The heavy side plate of an engine carrier shows cut edges and welds where fitters stand, and this cover hides them; 40 a year. With x = 0 at the column's face and heights from the floor, the side plate's outer face is flat from a battery cabinet at x −130 to its toe at x = 200, and its edge falls from 500 high at x = 0 to 110 at the toe. The toe's end face runs 88 mm inward to the side of the deck. M5 threads wait at (−111, 148), (−111, 429), (130, 90), (162, 146) and (6, 448). Column panels begin at 502, the plate's underside is at 50, and shoes and trolleys will knock against it.

The cover lies flat on the steel plate, which takes the knocks for it, so 2.28 mm DC01 is thick enough. Only the flap at the toe stands 3 clear of the steel: a hard knock can bend it back by that much, until the end face stops it.

Its outline follows the plate's sloping edge, where a separate cap can close the joint. It keeps 2 from the cabinet and from the panels above, and starts 2 above the plate's underside so that it never touches the floor first.

Only the toe needs a fold. A flap 58 high turns round the front corner and runs inward, ending 2 short of the deck's side. That covers the end face and puts a bend of 3 mm inside radius, not a cut edge, at ankle height.

Five 5.5 mm holes match the threads. The blank is laser-cut and folded once, and needs no welding.

CAD program (CadQuery, mm):

```python
"""Near skirt, drawn lying down: x is the brief's, y is the height from the floor, and z points outward from the side plate's outer face at z = 0."""

import math
import cadquery as cq

SKIN = 2.28
BEND_R = 3  # inside radius of every fold
CLEAR = {3: 3.4, 4: 4.5, 5: 5.5, 6: 6.6, 8: 9, 10: 11, 12: 13.5, 16: 17.5, 20: 22}  # ISO 273 medium
SIDES = (-1, 1)


def polar(radius, angle, centre=(0, 0)):
    return centre[0] + radius * math.cos(math.radians(angle)), centre[1] + radius * math.sin(math.radians(angle))


def grid(xs, ys):
    return [(x, y) for x in xs for y in ys]


GROUND_GAP = 50
FRAME_OUT = 298
TOE_X, TOE_Z, WAIST_Z = 200, 110, 500  # the gusset falls from the waist to its toe
DECK_HALF = 210
SEAM = 2
STRIP_HOLES = grid((-111,), (148, 429))
SKIRT_HOLES = [*STRIP_HOLES, (130, 90)]
GUSSET_ANGLE = math.degrees(math.atan2(TOE_Z - WAIST_Z, TOE_X))
GUSSET_MIDDLE = (TOE_X / 2, (TOE_Z + WAIST_Z) / 2)
CAP_PITCH = 340
CAP_LINE = 18
CAP_HOLES = [polar(s * CAP_PITCH / 2, GUSSET_ANGLE, polar(CAP_LINE, GUSSET_ANGLE - 90, GUSSET_MIDDLE)) for s in SIDES]
CABINET_FRONT = {-1: -130, 1: -220}  # -1 is this cover's side; the cabinet on the vehicle's other side is shorter

s = -1

start, low, fold = CABINET_FRONT[s] + SEAM, GROUND_GAP + SEAM, TOE_X + BEND_R + SKIN
flange_end = -(FRAME_OUT - DECK_HALF - SEAM)

plate = (
    cq.Workplane("XY")
    .polyline([(start, low), (TOE_X, low), (TOE_X, TOE_Z), (0, WAIST_Z), (start, WAIST_Z)])
    .close()
    .pushPoints(SKIRT_HOLES + CAP_HOLES)
    .circle(CLEAR[5] / 2)
    .extrude(SKIN)
)

flange = (
    cq.Workplane("XZ", origin=(0, low, 0))
    .moveTo(TOE_X - 20, 0)
    .lineTo(TOE_X, 0)
    .tangentArcPoint((TOE_X + BEND_R, -BEND_R), relative=False)
    .lineTo(TOE_X + BEND_R, flange_end)
    .lineTo(fold, flange_end)
    .lineTo(fold, -BEND_R)
    .tangentArcPoint((TOE_X, SKIN), relative=False)
    .lineTo(TOE_X - 20, SKIN)
    .close()
    .extrude(-(TOE_Z - low))
)

result = plate.union(flange)
```
